- Two of these form a fork that holds the ball joint on which a robot's axle frame swings.
- The ball is 21 mm wide with a 16 mm bore, and an M16 bolt passes through fork and ball. The fork's inside is 21.4 mm wide; the bolt draws it in.
- Datum: the ball's centre. The frame's sill, a tube 40 mm high with a 2 mm wall and corners of 4 mm radius, has its upright face 25 mm away and its middle 3 mm lower.
- Worst load on each lug, in a laden stop: 2.05 kN vertical and 1.3 kN towards or away from the sill. In a bend, 0.55 kN across the lug.
- Spray and grit.
- 800 a year.

The side load decides the thickness. At the foot, 0.55 kN x 25 mm bends the plate about its thin axis. In 8 mm plate, over the 31 mm of the foot that are welded, that is 42 MPa. In 4 mm it would be 166 MPa, and the vertical load would add 80, past the yield of S235. At 8 mm the vertical load adds 40 MPa, and the pull away from the sill 8.

The bolt draws each lug in by 0.2 mm. On a rigid sill that would take 800 MPa at the foot, so the foot and the sill's wall yield a little when the bolt is first tightened. This happens once, at a strain of about 0.4%, which S235 bears easily.

The piece is a flat laser blank: an eye of 19 mm radius that runs down to the foot in straight flanks. The 36 mm foot stands 1 mm above the sill's top, and the tube's rounded corner leaves 31 mm of it on the flat for its weld. The 16.3 mm hole lets the bolt pass two lugs that have been welded separately, and leaves almost 11 mm of metal round it.

The model, in CadQuery:

```python
"""Ball lug, drawn flat: the bolt's axis is z, one face of the lug lies on z = 0, the sill's face is at y = -25, and x is upright on the robot."""

import math
import cadquery as cq

TUBE = 40
BAY_Y = 160
BAY_FACE = BAY_Y + TUBE / 2
BALL_Y = 205
BALL_LUG_T = 8


def polar(radius, angle):
    return radius * math.cos(math.radians(angle)), radius * math.sin(math.radians(angle))


def lug(reach, foot, radius, hole, t):
    """An eye at the origin, on a foot that lies at y = -reach."""
    # The flanks are tangent to the eye and to circles of radius 1 just below the foot's corners.
    way = math.degrees(math.atan2(-reach - 1, foot / 2) + math.acos((radius - 1) / math.hypot(foot / 2, reach + 1)))
    x, y = polar(radius, way)
    nx, ny = polar(1, way)
    corner = (radius + reach * ny) / nx
    return (
        cq.Workplane("XY")
        .moveTo(-corner, -reach)
        .lineTo(corner, -reach)
        .lineTo(x, y)
        .threePointArc((0, radius), (-x, y))
        .close()
        .moveTo(0, 0)
        .circle(hole / 2)
        .extrude(t)
    )


result = lug(BALL_Y - BAY_FACE, 34, 19, 16.3, BALL_LUG_T)
```
